A robot's suspension spring sits round an oil damper. This part holds the spring's upper end and sets its preload. Datum: the damper's lower eye, measured upward.

- Damper body: male thread M24 × 1.5 from 85 to 136 mm. Its top eye measures 21.6 mm over the corners, and the part must pass over it.
- Spring: 35 mm outside, 28 mm inside, 3.5 mm wire, closed ends, 6.5 N/mm. Its upper end stands at 115 mm at ride height.
- Axial load: 104 N at ride height, about 200 N at full bump.
- The spring must stay centred and clear of the damper.
- Preload must be adjustable in steps of about 10 N or finer.
- Free radius round the damper: 30 mm.
- Indoor use; 6,000 a year.

Everything here but the holes in the rim is round about one axis, so the ring is turned complete from 6061-T6 bar, threaded and parted off.

The M24 × 1.5 thread runs through the whole 11.5 mm length, more than seven turns, which is ample for 200 N. Its core of about 22.4 mm passes the 21.6 mm eye. One turn moves the spring's seat 1.5 mm and changes the preload by 1.5 × 6.5, about 10 N.

The 38 mm flange covers the 35 mm spring with 1.5 mm to spare all round and is 8 mm thick. Below it a spigot of 27.5 mm enters the spring with 0.25 mm of clearance a side. It is one wire thick, 3.5 mm, so it centres the closed end coil without reaching into the working coils.

Turning the ring against 104 N takes about 0.6 N m at a friction of 0.2, and a smooth rim with 11 mm free round it would give no hold for that. So the rim has eight radial holes for a 4 mm steel bar, 4.2 mm across, 4 mm deep and 4 mm above the spring's seat. With the robot's rear skirt off, the bar reaches in between the wheel arch and a post, where it can swing about 55°. Four holes would need a swing of 90°; eight need 45°.

Vibration could turn a free ring and change the preload. Between two of the holes a radial M4 hole therefore runs through to the bore, for a nylon-tipped grub screw M4 × 6, which ends 1 mm inside the rim. Its key comes in through the same gap, so the ring is set by whole turns, in steps of about 10 N. A lathe with driven tools makes all nine holes before parting off.

CAD program (OpenSCAD, mm):

```openscad
// Preload ring. z = 0 is the spring's seat, 115 mm above the damper's lower eye at ride height; z points up.

$fn = 96;

SPRING_D = 35;
SPRING_WIRE = 3.5;
DAMPER_D = 24;
SPRING_SPIGOT = SPRING_D - 2 * SPRING_WIRE - 0.5;
PRELOAD_RING = [38, 8];
BAR_HOLES = 8;  // in the rim, for a 4 mm bar: their number, width and depth
BAR_HOLE = [4.2, 4];
LOCK_SCREW = 4;  // M4 grub screw with a nylon tip
eps = 0.01;

module preload_ring() {
    difference() {
        union() {
            cylinder(d = PRELOAD_RING[0], h = PRELOAD_RING[1]);
            translate([0, 0, -SPRING_WIRE])
                cylinder(d = SPRING_SPIGOT, h = SPRING_WIRE + eps);  // spigot inside the spring
        }
        translate([0, 0, -SPRING_WIRE - eps])
            cylinder(d = DAMPER_D, h = SPRING_WIRE + PRELOAD_RING[1] + 2 * eps);
        translate([0, 0, PRELOAD_RING[1] / 2]) {
            rotate([0, 90, 0])
                cylinder(d = LOCK_SCREW, h = PRELOAD_RING[0]);  // tapped, from the bore out through the rim
            for (i = [0 : BAR_HOLES - 1])
                rotate([0, 0, (i + 0.5) * 360 / BAR_HOLES])
                    translate([PRELOAD_RING[0] / 2, 0, 0])
                        rotate([0, 90, 0])
                            cylinder(d = BAR_HOLE[0], h = 2 * BAR_HOLE[1], center = true);
        }
    }
}

preload_ring();
```
